- Keeps the hum of a transformer's core out of its sheet-steel case, at each of the core's four hold-down bolts. The whole unit may make 45 dB.
- Datum: the top of the core's mounting flange, steel 4 thick with a 16 mm hole. A rubber pad under the flange carries the weight.
- An M10 bolt from the base stands in the middle of the hole and ends 26 above the datum. A steel washer, 20 across and 2 thick, and a lock nut 11.4 high go on it.
- Bolt, steel washer and nut must never touch the flange.
- The nut is run down only until it meets this part. Moving the transformer pushes the flange sideways against the bolt.
- Room on the flange: 36 across.
- Indoor air up to 40 °C, with occasional drips.
- 12,000 a year.

Metal could touch in two places: at the wall of the hole and under the steel washer. One shouldered bush covers both.

- **Material and process:** neoprene, pressed in a shut mould that parts at the shoulder, with a pin for the bore. Neck and shoulder come out as one piece, so neither can be left out at assembly.
- **Neck:** 4 long, to line the full thickness of the flange. It tapers from 16 at the shoulder to 15.5 at the tip, which helps it out of the mould and into the hole.
- **Bore:** 10.5, for the M10 bolt. That leaves at least (15.5 − 10.5)/2 = 2.5 of rubber between bolt and flange, to be squeezed when the core is pushed sideways.
- **Shoulder:** 26 across and 5 thick. It rests on a ring 5 wide round the hole and reaches 3 past the steel washer all round. With washer and nut it takes 18.4 of the bolt's 26, so the nut has its full thread.
- **Top edge:** rounded by 1, which leaves a flat of 24 for the 20 mm washer.

The model, in FreeCAD:

```python
"""Isolation washer. Its neck lines the hole in the core's mounting flange, so that no metal carries the hum to the base."""

import FreeCAD as App
import Part
from FreeCAD import Vector

snubber_d, snubber_t, snubber_bore, snubber_neck, snubber_taper, snubber_r = 26, 5, 10.5, 16, 0.25, 1
clamp_t = 4

washer = Part.makeCylinder(snubber_d / 2, snubber_t)
top_edges = [e for e in washer.Edges if e.CenterOfMass.z > snubber_t - 0.01]
washer = washer.makeFillet(snubber_r, top_edges)

neck = Part.makeCone(snubber_neck / 2 - snubber_taper, snubber_neck / 2, clamp_t, Vector(0, 0, -clamp_t))
bore = Part.makeCylinder(snubber_bore / 2, clamp_t + snubber_t + 2, Vector(0, 0, -clamp_t - 1))
washer = washer.fuse(neck).cut(bore).removeSplitter()

result = washer
Part.show(result)
```
